One pin serves two places in a pool robot's sealed housing: as a contact of the charging port, which passes 1 A into a plug made for 2.4 mm pins, and as an electrode that senses water. In both it passes through a 2.36 mm hole in a 3 mm plastic wall, with its neighbour 8 mm away; taking the wall's inner face as datum, a well 6.4 mm wide and 3 mm deep on the dry side is filled with resin, and the port's recess on the wet side is 8 mm deep, which the pin must not stand out of. A lead of 24 AWG joins it on the dry side, heat must not reach the plastic, and water presses from outside with 25 kPa. The yearly need is 400,000.

A live pin in chlorinated water corrodes quickly, so it is 316 stainless, passivated. Its resistance does not matter at 1 A over so short a length. It is turned from annealed bar on automatic lathes, even at 400,000 a year: heading from wire would hardly form a bore 2.5 diameters deep within a 0.35 mm wall of 316, and would harden the barrel, which must stay soft for the crimp.

The shank is 2.4 mm across, as the plug asks, and 0.04 mm tight in its hole. It is 9 mm long: 3 mm in the wall and 6 mm free, which ends 2 mm inside the recess. A 0.4 mm chamfer leads it into hole and plug.

A collar, 3.8 mm across and 1 mm thick, stops it on the wall's inner face. Water pressure pushes the pin inward, and there the press fit and the resin round the collar hold it.

Stainless is hard to solder, and heat would loosen the pin. So the tail is a crimp barrel, 1.9 mm outside with a 1.2 mm bore 3 mm deep. The bore is blind, so no water can creep through the pin. The barrel ends 4.5 mm up, above the resin.

The part in CadQuery (millimetres):

```python
"""Contact pin. A pin of the charging port, or a water electrode; z = 0 is under its collar. Its lead is crimped in the blind barrel first; then it is pressed in by its collar and potted, with no heat."""

import cadquery as cq

PIN_D = 2.4
PIN_TAIL = 4.5
BARREL_D, BARREL_BORE, BARREL_DEEP = 1.9, 1.2, 3  # crimp barrel of a size 20 contact, for 20 to 24 AWG

CONTACT_PROFILE = [(0, -9), (PIN_D / 2 - 0.4, -9), (PIN_D / 2, -8.6), (PIN_D / 2, 0), (1.9, 0), (1.9, 1), (BARREL_D / 2, 1), (BARREL_D / 2, PIN_TAIL),
                   (BARREL_BORE / 2, PIN_TAIL), (BARREL_BORE / 2, PIN_TAIL - BARREL_DEEP), (0, PIN_TAIL - BARREL_DEEP)]

result = cq.Workplane("XZ").polyline(CONTACT_PROFILE).close().revolve(360, (0, 0), (0, 1))
```
